Four status lamps sit on a circuit board 7.5 mm beneath the outer face of a small machine's control panel, and their light must show at that face, each lamp in its own opening. From the middle of the group the lamps stand at −9, −3.7, 1.6 and 9 mm in one row, and above each the plastic wall has a 3 x 1.8 mm hole; a 0.25 mm adhesive film with matching holes covers the wall and holds the part in a pocket of 24.4 x 9.4 mm. The wall is 2.26 mm thick at its thinnest there, film included, and must keep 0.9 mm behind the pocket; the part stays at least 1 mm above the board to leave room for the lamps, carries no load, works at 0 to 40 °C, and is needed 10,000 times a year.

Bare lamps 5.3 mm apart would also shine through each other's holes, so each gets its own pipe. One flange joins the four pipes, which makes one piece to place instead of four. Clear PC passes the light, and injection moulding forms flange and pipes in one shot.

- **Pipes:** 2.7 x 1.5 mm at the root, which leaves 0.15 mm all round in the wall's holes. They are 5.05 mm long and end 1.1 mm above the board, close to the lamps but clear of them. They taper by 1° to leave the mould.
- **Front ends:** each pipe goes on 0.25 mm above the flange, through the film, so the light comes out flush with the panel.
- **Flange:** 1.1 mm thick. With the film's 0.25 mm, that is all the wall can give and still keep 0.9 mm.
- **Length:** 23 mm in a 24.4 mm pocket. The 0.7 mm at each end leaves room for the gate's stub.

The part in build123d (millimetres):

```python
"""Light guide. A flange behind the film with a pipe down to each lamp; the pipes' ends are frosted

The origin is in the middle of the group of lamps, on the flange's back, 1.35 mm beneath the panel's outer face; z points to that face.
HALF, LIGHT_END and LAMPS are measured from the machine's middle: the panel's outer face is at 11.5 there, the board's top at 4.
"""

from build123d import *

DRAFT = 1
GATE_ROOM = 0.5
HALF = 11.5
FILM_T = 0.25
LAMP_R = 0.4
WINDOW_R = 1
LAMPS, LAMP = (-113, -107.7, -102.4, -95), (3, 1.8)
WINDOW, LAMPS_X, LIGHT_FLANGE_T, LIGHT_END = (24, 9), (LAMPS[0] + LAMPS[-1]) / 2, 1.1, 5.1


def level(z, way=1):
    """The level plane at z, facing up or down."""
    return Plane((0, 0, z), x_dir=(1, 0, 0), z_dir=(0, 0, way))


def row(places, v=0):
    return Locations(*[(u, v) for u in places])


with BuildPart() as guide:
    with BuildSketch():
        RectangleRounded(WINDOW[0] - 2 * GATE_ROOM, WINDOW[1], WINDOW_R)
    extrude(amount=LIGHT_FLANGE_T, taper=DRAFT)
    for z, way, length in ((0, -1, HALF - FILM_T - LIGHT_FLANGE_T - LIGHT_END), (LIGHT_FLANGE_T, 1, FILM_T)):
        with BuildSketch(level(z, way)):
            with row([x - LAMPS_X for x in LAMPS]):
                RectangleRounded(LAMP[0] - 0.3, LAMP[1] - 0.3, LAMP_R)
        extrude(amount=length, taper=DRAFT)

result = guide.part
```
